A cutting machine's carriage pulls itself along its rail by a pinion on an upright shaft: module 1, 20 teeth, 20 degree pressure angle, 12 mm face. The rack for it stands on a rib 11.5 mm wide, which has nine M5 threads at 200 mm pitch, 5.2 mm from the edge on the pinion's side. The pinion's axis runs 17.7 mm to the side of the thread line, from 23 to 1,583 mm past the first thread; its teeth lie 3 to 15 mm above the rib. The carriage plate passes 18 mm above the rib. The drive pushes with 560 N at most, and slag gets in. 200 racks are needed a year.

The pinion lies beside the rib, so the teeth face sideways and the screws go down through the bar. Drawn C45 bar, 15 x 15 mm, covers the pinion's whole face and leaves 3 mm under the carriage plate. A cap head would not fit there, so the M5 holes are countersunk.

The holes lie 6.3 mm from the back. That puts the pitch line 7.7 mm from the threads, as the 10 mm pitch radius asks, and keeps the countersinks 0.85 mm short of the tooth roots. The bar overhangs the rib by 3.5 mm. The teeth are 2.25 mm deep, so they hang wholly in the open and slag falls past them.

With 520 tooth pitches, which make 519 whole teeth and a half tooth at each end, the rack is 1,633.6 mm long and runs past both ends of the pinion's travel. Tooth bending is 560 / (12 x 1 x 0.48) = 97 MPa, so the teeth stay unhardened. The rack is oiled against rust.

The part in FreeCAD (millimetres):

```python
"""Rail rack, drawn on its back: the teeth point up, and the side that lies on the rib is at y = -7.5."""

from math import pi, radians, tan

import FreeCAD as App
import Part
from FreeCAD import Vector

CLEAR = {3: 3.4, 4: 4.5, 5: 5.5, 6: 6.6, 8: 9}
SINK = {4: 9, 5: 11.2}  # ISO 10642 heads
MODULE = 1
TOOTH_PITCH = pi * MODULE
RAIL_RACK = 15
RAIL_RACK_TEETH = 520
RAIL_RACK_SCREWS, RAIL_RACK_HOLE = [17 + 200 * k for k in range(9)], 6.3
BACK = Vector(0, 1, 0)


def bore(point, d, depth):
    return Part.makeCylinder(d / 2, depth, point, BACK * -1)


def sink(point, d, mouth):
    """A 90 degree countersink or lead-in on a hole of d."""
    return Part.makeCone(mouth / 2, d / 2, (mouth - d) / 2, point, BACK * -1)


def rack_bar(size, teeth):
    """Square bar along x, its back on z = 0 and its teeth upward."""
    flank, depth = tan(radians(20)), 2.25 * MODULE
    mouth, floor = TOOTH_PITCH / 4 + MODULE * flank, TOOTH_PITCH / 4 - 1.25 * MODULE * flank
    gap = [(mouth, size), (floor, size - depth), (-floor, size - depth), (-mouth, size)]
    side = [(0, 0), (teeth * TOOTH_PITCH, 0), (teeth * TOOTH_PITCH, size)]
    side += [((k + 0.5) * TOOTH_PITCH + u, z) for k in reversed(range(teeth)) for u, z in gap]
    side += [(0, size), (0, 0)]
    profile = Part.makePolygon([Vector(x, -size / 2, z) for x, z in side])
    return Part.Face(profile).extrude(BACK * size)


rack = rack_bar(RAIL_RACK, RAIL_RACK_TEETH)
screws = [Vector(x, RAIL_RACK / 2, RAIL_RACK_HOLE) for x in RAIL_RACK_SCREWS]
rack = rack.cut([bore(p, CLEAR[5], RAIL_RACK) for p in screws])
rack = rack.cut([sink(p, CLEAR[5], SINK[5]) for p in screws])

result = rack
Part.show(result)
```
